Every trowel blade on the robot needs a stiff back by which it is fixed to its arm. Blades wear out, and this piece is thrown away with its blade, so keep it cheap. The first machines alone take 160 a year.

Distances run outward from the rotor's axis, along the arm. The blade is 1.5 mm spring strip from 105 to 360 mm. Nothing may stand proud of its underside, which rubs on the slab. The arm's flat foot is 5 mm thick and lies 15 mm above the blade, from 150 to 250 mm, and has clearance holes for M8 × 16 screws from above at 170 and 230 mm. Stay within 290 mm, or a tilted rotor comes too close to the bumper ring.

Worst load on the end: the robot stands on it with 500 N. At other times, while it steers, the slab pushes the blade's trailing edge up with 340 N, at 230 mm and 142 mm behind the middle of the screws' row. Wet cement all day.

As a wearing part it should take few cuts. A 30 × 15 mm flat bar in 6063-T6 fills the 15 mm gap as delivered, so I only saw it to length, then drill, countersink and tap it. It runs from 112 to 285 mm, which backs most of the blade and stays inside the bumper limit.

Strength isn't critical. From the foot's edge, 500 N × 35 mm is 17.5 Nm, less than 20 MPa even across a rivet hole.

Six 5 mm rivets, 30 mm apart, join blade and bar for good. Their holes are countersunk to 7 mm on top, because the arm's foot has to lie flat over some of them; the lower heads sink into the blade. The two M8 threads sit midway between rivets and go through the full 15 mm. Below the 5 mm foot the screws fill 11 mm of them, about 1.4 times their diameter; the load on the end pulls on the outer screw with at most 17.5 Nm / 20 mm = 875 N. Steering pulls harder: the bar tips on its rear edge, 15 mm from the screw, which makes 340 N × 127 mm / 15 mm = 2.9 kN. That is still little, as 11 mm of M8 thread in this alloy strip at over 20 kN. The two nearest rivets share the same pull, under 75 MPa in each. Aluminium threads are good enough here, as each new blade brings new ones. Wet cement attacks aluminium, but the bar need only outlast its blade.

CAD program (CadQuery, mm):

```python
"""Mounting bar."""

import cadquery as cq

BAR_W = 30
BAR_H = 15
BAR_U = (112, 285)  # it ends inside the ring, to whose height it rises at full tilt and pitch
BAR_SCREWS = (170, 230)
RIVET, RIVET_HEAD, RIVET_U = 5, 7, range(125, BAR_U[1], 30)  # flush on both sides

result = (
    cq.Workplane("XY", origin=(BAR_U[0], 0, 0))
    .box(BAR_U[1] - BAR_U[0], BAR_W, BAR_H, centered=(False, True, True))
    .faces(">Z")
    .workplane(origin=(0, 0, 0))
    .pushPoints([(u, 0) for u in BAR_SCREWS])
    .hole(8)
    .pushPoints([(u, 0) for u in RIVET_U])
    .cskHole(RIVET, RIVET_HEAD, 90)
)
```
